This strip is the face side of a drum-shaped prank robot that should look made from a carton. Heights are from its lower edge; bearings are from the mouth's middle, positive to the robot's left.

- Drum: 160 mm outside radius. A ring of 159 mm radius supports the strip inside its upper edge, and a flat top lies on it at 92.5 mm.
- Neighbouring strips meet it at −20° and 75°.
- Mouth: a round arch, 170 mm wide along the wall and 56 mm high, centred at 0°. It runs on into the strip beyond −20°.
- A lamp's two wires, 2.5 mm apart, pass at 45.3° and 44.8 mm up.
- A 2 mm cable passes at 69° and 17 mm up.
- A knock of 25 N lands at 0°, 74 mm up.
- Dry indoor use, one piece a year.

The ring's radius and the drum's outside leave 1 mm, so the strip is 1 mm card. It is laser-cut flat, about 264 mm long, and rolled over a form. The bend stretches its face by only 0.5/159.5 = 0.3 %, where corrugated board would kink.

Each end stops 0.3 mm short of its seam, so two strips never push each other out of round. The arch leaves 36.5 mm of card above its crown. The knock lands in that band, and the ring and the top steady its upper edge.

The carton look comes from 35 triangular notches in the upper edge, 6 mm wide and 1.5 mm deep, about 7.5 mm apart. They cost nothing extra, being part of the same cut. The lamp's wires get a 6 mm hole and the cable a 3 mm one.

CAD program (CadQuery, mm):

```python
"""Front wall, in its place on the robot: z = 0 is the floor and the strip's lower edge is at z = 8. The mouth faces -y; the robot's left is +x."""

from math import asin, cos, degrees, radians, sin, sqrt, tan
import cadquery as cq

WALL_CARD = 1
TOP_CARD = 1.5
DRUM_R = 160
SKIRT_Z, TOP_Z = 8, 102
WALL_TOP = TOP_Z - TOP_CARD
RIGHT_SEAM, FRONT_SEAM = -75, -20
LEFT_SEAM = -RIGHT_SEAM
SEAM_GAP = 0.6
FRONT_SPAN = (FRONT_SEAM, LEFT_SEAM)
FLUTE_PITCH, FLUTE_WIDTH, FLUTE_DEPTH = 7.5, 6, 1.5  # the row of open flutes round the rim is pinked into the wall's upper edge
MOUTH_WIDTH, MOUTH_HEIGHT = 170, 56  # along the wall
MOUTH_R = 88
LEAD_HOLE = 3
LEAD_FOOT_BEARING = 69
LEAD_FOOT_Z = 25
EYE_BEARING, EYE_SHIFT, EYE_Z = 56, 18, 58.5  # where the disc touches the wall, and its centre from there toward the mouth
SQUINT_ANGLE = 26
EYE_LEAD_HOLE = 6
LED_SQUINT = 13  # from the eye's centre to the lamp's hole, toward the mouth and down by the squint angle
LED_SHIFT = EYE_SHIFT + LED_SQUINT * cos(radians(SQUINT_ANGLE))
LED_Z = EYE_Z - LED_SQUINT * sin(radians(SQUINT_ANGLE))
LED_BEARING = EYE_BEARING - degrees(asin(LED_SHIFT / DRUM_R))


def around(bearing, radius, z=0):
    """A point of the drum."""
    return (radius * sin(radians(bearing)), -radius * cos(radians(bearing)), z)


def facing(bearing, radius, z):
    """An upright plane that faces outward there."""
    return cq.Plane(origin=around(bearing, radius, z), xDir=around(bearing + 90, 1), normal=around(bearing, 1))


def wall_ends(span):
    gap = degrees(SEAM_GAP / 2 / DRUM_R)
    return span[0] + gap, span[1] - gap


def flute_bearings(span):
    """The notches in the upper edge of one wall strip."""
    start, end = wall_ends(span)
    count = round(radians(end - start) * DRUM_R / FLUTE_PITCH)
    return [start + (k + 0.5) * (end - start) / count for k in range(count)]


FLUTE = ((-FLUTE_WIDTH / 2, 0), (0, -FLUTE_DEPTH), (FLUTE_WIDTH / 2, 0))
MOUTH_CENTRE_Z = SKIRT_Z + MOUTH_HEIGHT - MOUTH_R
MOUTH_SPREAD = tan(MOUTH_WIDTH / 2 / DRUM_R) / sqrt(1 - (1 - MOUTH_HEIGHT / MOUTH_R) ** 2)


def rolled_sheet(ends, outer, thickness, height):
    """A sheet rolled between two bearings."""
    start, end = ends
    middle = (start + end) / 2
    inner = outer - thickness
    return (
        cq.Workplane("XY")
        .moveTo(*around(start, outer)[:2])
        .threePointArc(around(middle, outer)[:2], around(end, outer)[:2])
        .lineTo(*around(end, inner)[:2])
        .threePointArc(around(middle, inner)[:2], around(start, inner)[:2])
        .close()
        .extrude(height)
    )


def mouth_opening():
    """The mouth, cut square to the curved wall."""
    outlines = []
    for reach in (DRUM_R - 40, DRUM_R + 10):
        stretch = cq.Matrix([
            [MOUTH_SPREAD * reach / MOUTH_R, 0, 0, 0],
            [0, 1, 0, 0],
            [0, 0, 1, 0],
        ])
        circle = cq.Wire.makeCircle(MOUTH_R, cq.Vector(0, 0, 0), cq.Vector(0, 0, 1))
        outlines.append(circle.transformGeometry(stretch).moved(facing(0, reach, MOUTH_CENTRE_Z).location))
    return cq.Workplane(obj=cq.Solid.makeLoft(outlines, True))


span = FRONT_SPAN

wall = rolled_sheet(wall_ends(span), DRUM_R, WALL_CARD, WALL_TOP - SKIRT_Z).translate((0, 0, SKIRT_Z))
wall = wall.cut(mouth_opening())

# the holes for the leads
for bearing, z, diameter in (
    (LED_BEARING, LED_Z, EYE_LEAD_HOLE),
    (LEAD_FOOT_BEARING, LEAD_FOOT_Z, LEAD_HOLE),
):
    wall = wall.cut(
        cq.Workplane(facing(bearing, DRUM_R, z)).circle(diameter / 2).extrude(2 * WALL_CARD, both=True)
    )

for bearing in flute_bearings(span):
    wall = wall.cut(
        cq.Workplane(facing(bearing, DRUM_R, WALL_TOP)).polyline(FLUTE).close().extrude(2 * WALL_CARD, both=True)
    )

result = wall
```
